When a circuit breaker opens on up to 33.5 kA, this part leads the foot of the arc from the fixed arcing tip into a stack of steel splitter plates, where it dies within about a 10 ms half-cycle; 12,000 are needed a year. It sits on the front face of a flat copper terminal and carries the tip, whose foot is 6 × 12 mm and centred 31 mm above the terminal's lower end; the main contact below ends at 14 mm. From about 47 mm up, an insulating shelf 7 mm thick covers the terminal, the first splitter plate stands 17 mm in front of the terminal from 30 to 74 mm up, with an ear at each side that reaches 88 mm, and the chute's side walls are at least 12 and 18 mm from the tip's centre line.

The arc needs an unbroken metal path from the tip to the splitters, over a shelf that stands in the way. A strip bent to a Z gives it. I stamp it from 2 mm copper, as 12,000 a year repay a small die, and silver it.

**Foot.** It starts 20 mm up, 6 mm clear of the main contact, and gives the arcing tip a flat seat to be brazed on.

**Step.** The strip rises 10 mm, so its upper leg passes 3 mm in front of the shelf. A flat strip would run into it. The leg's front face is then 5 mm from the first splitter and ends at 72 mm, nearly level with the plate's top between its ears.

**Section.** The width is 22 mm, which fits between the chute walls. Even with all 33.5 kA in one runner, 44 mm² carries 761 A/mm² and warms by about 0.0175 × 761² × 0.01/3.45 = 29 K in a half-cycle. The bends have a 2 mm inside radius, one thickness, so the copper does not crack.

The part in FreeCAD (millimetres):

```python
"""Arc runner.

x runs up, with the terminal's lower end at x = 294; y runs forward from the terminal's front face; z runs across from the tip's centre line.
"""

import FreeCAD as App
import Part
from FreeCAD import Vector

RUNNER_W, RUNNER_T, RUNNER_Z, RUNNER_RISE = 22, 2, (314, 339, 366), 10


def bent(points, inner, outer, t, width, inside=1):
    """A strip bent from a sharp outline; the inside radius is given in thicknesses."""
    wire = Part.makePolygon([Vector(x, y, -width / 2) for x, y in points + points[:1]])
    part = Part.Face(wire).extrude(Vector(0, 0, width))
    for corners, radius in ((inner, inside * t), (outer, (inside + 1) * t)):
        edges = [e for e in part.Edges
                 if any(e.CenterOfMass.isEqual(Vector(x, y, 0), 1e-4) for x, y in corners)]
        part = part.makeFillet(radius, edges)
    return part


z0, z1, z2 = RUNNER_Z
top = RUNNER_RISE + RUNNER_T

inner = [(z1, RUNNER_T), (z1 + RUNNER_T, RUNNER_RISE)]
outer = [(z1 + RUNNER_T, 0), (z1, top)]
points = [(z0, 0), outer[0], inner[1], (z2, RUNNER_RISE),
          (z2, top), outer[1], inner[0], (z0, RUNNER_T)]

result = bent(points, inner, outer, RUNNER_T, RUNNER_W)
Part.show(result)
```
